The lid of a tracked robot's sealed hull. It also keeps the tracks' mud off the hull's top. In mm: x rearward, y from the centre line, z above ground.

- It rests at z = 455 on M6 bosses: x = -428, -10, 408 at y = ±214, and x = -409, -10, 394 at y = ±122. Between them it squeezes a foam seal.
- Payload rails stand on it over the inner bosses; the payload is 120 kg.
- The tracks begin at y = ±233. Their tops are at z = 298 (x = -345), 392 (x = 165) and 257 (x = 486). Keep 25 clear.
- Tabs of the front cover lie at y = ±259, with M4 nuts at (x, z) = (-421, 423) and (-404, 368). Screw heads flush.
- Rubber buffers end at y = ±258, at (444, 323).
- The front cover's inside is at x = -467 as far as y = ±201. From there its wings slope back, to x = -447 at y = ±259.
- 200 a year.

At 200 a year, one laser-cut blank with four bends is the cheapest way to get lid and mudguards together. I use 5052 aluminium, which folds without cracking and is light for its area.

The rails clamp the sheet straight onto the bosses, so the payload's weight goes into them and not into the seal, and 3 mm is enough. The long edges between the screws must still press evenly on the seal. The bevels and skirts folded along them make them stiff.

The skirts are 524 mm apart outside and so hang over the tracks. Their lower edge follows the tracks' hump and keeps at least 26 mm away. At the rear they run down to z = 312, where a long free tail would flap; the buffers back it against a push from outside.

The front skirt holes are countersunk for the M4 screws. Each skirt also has four level slots with slanted ends. The sheet is brushed and powder-coated.

The front corners don't clear the front cover yet. At y = ±243.6, just past the upper bends, the lid's edge is at x = -453, but the wing's inside is at -467 + 20 × 42.6 / 58 = -452.3: they clash by 0.7 mm. The sloping front edge must run on to x = -451 at y = ±243.6, and the cut across the bevel must start there; that leaves at least 1 mm.

CAD program (CadQuery, mm):

```python
"""Deck."""

import cadquery as cq

DECK_Z, DECK_T, DECK_HALF, BEVEL_Y, BEVEL_Z = 458, 3, 262, 241, 446
DECK_NOSE = [(-466, 200), (-453, BEVEL_Y - 3)]  # (x, y), behind the front cover's wing
SKIRT = [(-436, 410), (-400, 321, 10), (175, 426, 50), (426, 312, 10), (486, 312, 3), (428, 419)]
VENTS, VENT_H = [(281, 401, 410), (327, 419, 385), (373, 434, 360), (420, 449, 335)], 9  # top edge from, to; middle
DECK_SCREWS = [(x, y) for x in (-428, -10, 408) for y in (-214, 214)]
SKIRT_SCREWS, SKIRT_HOLE, SKIRT_SINK = [(-421, 423), (-404, 368)], 4.5, 9
EDGE_BREAK, SHORT_EDGE = 0.3, 10  # the large sheets' blanks are brushed; the short edges at the ends of bends are drawn square
RAIL_Y = 122
RAIL_SCREWS = (-409, -10, 394)


def outline(corners):
    """A polygon; a corner's third number is its radius."""
    points = [c[:2] for c in corners]
    shape = cq.Sketch().polygon(points + points[:1])
    for c in corners:
        if len(c) > 2:
            shape = shape.vertices(cq.selectors.NearestToPointSelector((*c[:2], 0))).fillet(c[2]).reset()
    return shape


def is_cut_edge(edge):
    """The long edges that the laser leaves on both faces of the sheet, without the lines of the bends."""
    bend_line = abs(edge.tangentAt(0).x) > 0.999 and edge.Center().z > BEVEL_Z - 8
    return edge.Length() > SHORT_EDGE and not edge.IsClosed() and not bend_line


RAIL_FEET = [(x, y) for x in RAIL_SCREWS for y in (-RAIL_Y, RAIL_Y)]
RIM_SCREWS = DECK_SCREWS + RAIL_FEET


def deck_sheet():
    half = [(DECK_HALF, 300), (DECK_HALF, BEVEL_Z), (BEVEL_Y, DECK_Z)]
    front, rear, corner = SKIRT[0][0], SKIRT[-1][0], DECK_NOSE[-1][0]

    # a tube, whose floor goes when the skirts are cut
    deck = (
        cq.Workplane("YZ", origin=(-500, 0, 0))
        .polyline(half + [(-y, z) for y, z in half[::-1]])
        .close()
        .extrude(1000)
        .edges("|X and (not <Z)")
        .fillet(4 + DECK_T)
        .faces("<X or >X")
        .shell(-DECK_T)
    )

    plan = [*DECK_NOSE, (corner, 290), (rear, 290)]
    deck = deck.cut(
        cq.Workplane("XY", origin=(0, 0, BEVEL_Z - 8))
        .rect(1100, 600)
        .polyline(plan + [(x, -y) for x, y in plan[::-1]])
        .close()
        .extrude(30)
    )

    for k in (-1, 1):  # the front corners of the bevels
        bevel = cq.Plane((0, k * BEVEL_Y, DECK_Z), (1, 0, 0), (0, k * (DECK_Z - BEVEL_Z), DECK_HALF - BEVEL_Y))
        deck = deck.cut(
            cq.Workplane(bevel)
            .workplane(offset=-30)
            .polyline([(x, k * s) for x, s in ((corner - 5, 3), (corner, 3), (front, 19), (front, 40), (corner - 5, 40))])
            .close()
            .extrude(60)
        )

    # the skirts follow the hump of the tracks
    side = cq.Workplane("XZ", origin=(0, DECK_HALF + 1, 0))
    width = 2 * (DECK_HALF + 1)
    skirts = side.placeSketch(outline([(front, BEVEL_Z), *SKIRT, (rear, BEVEL_Z)])).extrude(width)
    below = (
        cq.Workplane("XZ", origin=(0, DECK_HALF + 1, 0))
        .center(0, BEVEL_Z - 8 - 100)
        .rect(1100, 200)
        .extrude(width)
    )
    deck = deck.cut(below.cut(skirts))
    for x0, x1, z in VENTS:
        top, foot = z + VENT_H / 2, z - VENT_H / 2
        vent = outline([(x0, top, 1), (x0 + 14, foot, 2), (x1 + 8, foot, 1), (x1, top, 2)])
        deck = deck.cut(cq.Workplane("XZ", origin=(0, DECK_HALF + 1, 0)).placeSketch(vent).extrude(width))

    for k in (-1, 1):
        deck = (
            deck.copyWorkplane(cq.Workplane(cq.Plane((0, k * DECK_HALF, 0), (-k, 0, 0), (0, k, 0))))
            .pushPoints([(-k * x, z) for x, z in SKIRT_SCREWS])
            .cskHole(SKIRT_HOLE, SKIRT_SINK, 90, depth=DECK_T + 1)
        )
    return (
        deck.copyWorkplane(cq.Workplane("XY", origin=(0, 0, DECK_Z)))
        .pushPoints(RIM_SCREWS)
        .hole(6.6)
    )


sheet = deck_sheet()

result = sheet.edges().filter(is_cut_edge).chamfer(EDGE_BREAK)
```
